Three joints of a small robot arm turn on the same spindle, so six are needed a year. Each runs in two 32006 taper roller bearings of 30 mm bore, back to back and 44 mm over both, with shims of up to 1 mm at the far end to set the play; measured from the near bearing's face, the piece that it carries begins at 6 mm and offers a 22.2 mm pilot hole and four M4 screws on a 37 mm circle, and at the far end a disc or a belt pulley with a 13.8 mm spigot is drawn up by two or four M3 screws on a 24 mm circle. The worst joint bends the spindle with 28 N m, and at the elbow it also passes 9 N m from the pulley to the forearm.

Bending settles little here: a 30 mm journal with a 14 mm bore has a section modulus of 2525 mm3, so 28 N m gives 11 MPa. Aluminium 6061 is enough and saves weight in the arm.

The journal is turned 0.02 under the bearings' bore, so that the inner rings slide when the end disc draws them together. It is 45 long: 44 for the bearings and 1 for the shims. Journal, shoulder and bore are cut in one chucking and run true to each other.

The flange, 46 x 6, is the near bearing's shoulder and takes the M4 threads. A 22 mm pilot, 3 high, centres the carried piece, and the bore centres the disc or pulley.

The elbow's torque goes through 4 mm dowels, not screw friction. Two on the flange's 37 mm circle take 9 / 0.037 = 243 N each, and two on a 22 mm circle at the far end take 409 N. All three spindles have these holes, so that one piece serves every joint.

The model, in build123d:

```python
"""Joint spindle."""

import math
from build123d import *

Z = Vector(0, 0, 1)
UP = (Align.CENTER, Align.CENTER, Align.MIN)
CUT = Mode.SUBTRACT


def polar(r, angle):
    return r * math.cos(math.radians(angle)), r * math.sin(math.radians(angle))


def ring(d, angles=(45, 135, 225, 315)):
    return [polar(d / 2, a) for a in angles]


def on_z(points, z):
    return [(x, y, z) for x, y in points]


DOWEL_REAMED = 3.98
SLIDE = 0.02  # by which a journal is under its bearing's bore
LEAD_IN = 0.5
TAPER_BORE = 30
TAPER_SPAN, TAPER_SHIM = 44, (42, 1)  # DIN 988 rings of 0.1 to 1 under the disc are chosen to leave no play
JOURNAL_L, SPINDLE_BORE, FLANGE_D, FLANGE_T, PILOT_D, PILOT_H = TAPER_SPAN + TAPER_SHIM[1], 14, 46, 6, 22, 3
FLANGE_PCD = 37
FLANGE_BOLTS, DISC_BOLTS = ring(FLANGE_PCD), ring(24)
FLANGE_DOWELS, END_DOWELS, END_DOWEL_DEEP = ring(FLANGE_PCD, (0, 180)), ring(22, (0, 180)), 7  # carry the elbow's torque


def facing(point, way, x=None):
    """The place at a point whose z points that way."""
    return Plane(origin=point, x_dir=x, z_dir=way).location


def boss(points, way, d, length, mode=Mode.ADD):
    with Locations(*[facing(p, way) for p in points]):
        Cylinder(d / 2, length, align=UP, mode=mode)


def bore(points, way, d, depth):
    boss(points, way, d, depth, CUT)


def lead_in(point, way, d):
    with Locations(facing(point, way)):
        Cone(d / 2 + LEAD_IN, d / 2, LEAD_IN, align=UP, mode=CUT)


def seat(point, way, d, depth):
    bore([point], way, d, depth)
    lead_in(point, way, d)


def turned(outline, mode=Mode.ADD):
    """Revolves corners (diameter, z) about z."""
    with BuildSketch(mode=Mode.PRIVATE) as half:
        Polygon(*[(d / 2, z) for d, z in outline], align=None)
    revolve(Plane.XZ * half.sketch, axis=Axis.Z, mode=mode)


SPINDLE_OUTLINE = [(TAPER_BORE - 1, -JOURNAL_L), (TAPER_BORE - SLIDE, LEAD_IN - JOURNAL_L), (TAPER_BORE - SLIDE, 0), (FLANGE_D, 0), (FLANGE_D, FLANGE_T),
                   (PILOT_D, FLANGE_T), (PILOT_D, FLANGE_T + PILOT_H - LEAD_IN), (PILOT_D - 1, FLANGE_T + PILOT_H)]
DISC_THREAD = 10

with BuildPart() as spindle:
    turned([(0, -JOURNAL_L), *SPINDLE_OUTLINE, (0, FLANGE_T + PILOT_H)])
    seat((0, 0, -JOURNAL_L), Z, SPINDLE_BORE, JOURNAL_L + FLANGE_T + PILOT_H)
    bore(on_z(FLANGE_BOLTS, 0), Z, 4, FLANGE_T)
    bore(on_z(DISC_BOLTS, -JOURNAL_L), Z, 3, DISC_THREAD)
    bore(on_z(FLANGE_DOWELS, 0), Z, DOWEL_REAMED, FLANGE_T)
    bore(on_z(END_DOWELS, -JOURNAL_L), Z, DOWEL_REAMED, END_DOWEL_DEEP + 1.5)

result = spindle.part
```
